- Towing point under the nose of a 2,000 kg tracked vehicle; 24 a year.
- Takes a shackle with a 22 mm pin.
- Load: dragging the vehicle up a 50% slope asks 9 kN. Allow 18 kN, straight ahead, on one point, for a jerk.
- It joins the hull's chin, a 5052 aluminium surface that starts at the nose (distance 0) and slopes down and rearward at 30°. The nose's bend ends 14 mm along the slope, a welded seam crosses at 80 mm, and the next bend starts at 126 mm. The chin is 10 mm thick up to the seam and 6 mm behind it.
- The hull's sides stand 302 mm apart inside. The lug's middle is 41 mm from the nearer one.
- The chin's start is 365 mm above the floor. Nothing may hang lower than 250 mm.
- Mud, stones and salt water.

An 18 kN pull on an aluminium hull calls for a plain welded plate. I use 20 mm 5052, laser-cut, so the lug and the chin weld as one metal.

The eye is 24 mm, 2 mm over the pin, in a round head of 36 mm radius. That leaves 24 mm of metal each side: 18,000 / (2 × 24 × 20) = 19 MPa, and the pin presses with 41 MPa.

The eye sits 41 mm off the chin, so 29 mm remains between hole and hull. The pull tries to peel the lug off, so the foot is long: 87 mm, from 15 to 102 mm along the slope. It starts just behind the nose's bend, bridges the seam and stays short of the next bend. Bending and pull there add up to about 21 MPa, low enough for metal softened by welding. The lowest point is 278 mm above the floor.

The chin's skin can't hold the lug alone. The line of pull meets it at 102 mm, at the foot's rear end, so half the pull, 9 kN, lifts the 6 mm skin there. Softened to a yield of 80 MPa, that skin folds at about 4π × 80 × 6² / 4 = 9 kN, which leaves no margin. So I ask the hull's designer for a rib inside, in place before the lug is welded on: a 5052 flat bar, 80 × 10 mm, on edge across the chin above the foot's last 10 mm, welded to the skin and to both sides. The rib then bends with 9,000 × 41 × 261 / 302 / (10 × 80² / 6) = 30 MPa. Without the rib, the lug isn't fit for 18 kN.

CAD program (build123d, mm):

```python
"""Tow lug, seen from the side: x runs rearward, y up from the floor; the chin starts at x = -500, y = 365."""

import math
from build123d import *

NOSE_X = -500
CHIN_Z = 365
CHIN_ANGLE = 30
CHIN_LAP = 80
LUG_EYE = (-494, 314)
LUG_R = 36
LUG_HOLE = 24
LUG_T = 20


def polar(radius, degrees, about=(0, 0)):
    return about[0] + radius * math.cos(math.radians(degrees)), about[1] + radius * math.sin(math.radians(degrees))


def turn_at(before, at, after):
    """The two directions at a corner, and the angle by which it turns left."""
    a, b = (Vector(*at[:2]) - Vector(*before[:2])).normalized(), (Vector(*after[:2]) - Vector(*at[:2])).normalized()
    return a, b, math.atan2(a.cross(b).Z, a.dot(b))


def outline(points, radius=0, bevel=False):
    """A face through corners (x, y) or (x, y, radius); with bevel the third size is a chamfer."""
    if sum(p[0] * q[1] - q[0] * p[1] for p, q in zip(points, [*points[1:], points[0]])) < 0:
        points = points[::-1]
    corners = []
    for i, p in enumerate(points):
        a, b, turn = turn_at(points[i - 1], p, points[(i + 1) % len(points)])
        size, at = p[2] if len(p) > 2 else radius, Vector(*p[:2])
        back = size if bevel else size * math.tan(abs(turn) / 2)
        corners.append((at - a * back, at + b * back, a))
    with BuildSketch(mode=Mode.PRIVATE) as face:
        with BuildLine():
            for (start, end, way), (following, _, _) in zip(corners, [*corners[1:], corners[0]]):
                if (end - start).length > 1e-6:
                    Line(start, end) if bevel else TangentArc(start, end, tangent=way)
                if (following - end).length > 1e-6:
                    Line(end, following)
        make_face()
    return face.sketch


with BuildPart() as lug:
    with BuildSketch() as face:
        with Locations(LUG_EYE):
            Circle(LUG_R)
        add(outline([polar(LUG_R, 150, LUG_EYE), polar(LUG_R, -72, LUG_EYE), polar(CHIN_LAP + 22, -CHIN_ANGLE, (NOSE_X, CHIN_Z)), polar(15, -CHIN_ANGLE, (NOSE_X, CHIN_Z))]))
        with Locations(Pos(NOSE_X, CHIN_Z) * Rot(0, 0, -CHIN_ANGLE)):
            Rectangle(4 * CHIN_LAP, CHIN_LAP, align=(Align.CENTER, Align.MIN), mode=Mode.SUBTRACT)
        with Locations(LUG_EYE):
            Circle(LUG_HOLE / 2, mode=Mode.SUBTRACT)
    extrude(amount=LUG_T / 2, both=True)

result = lug.part
```
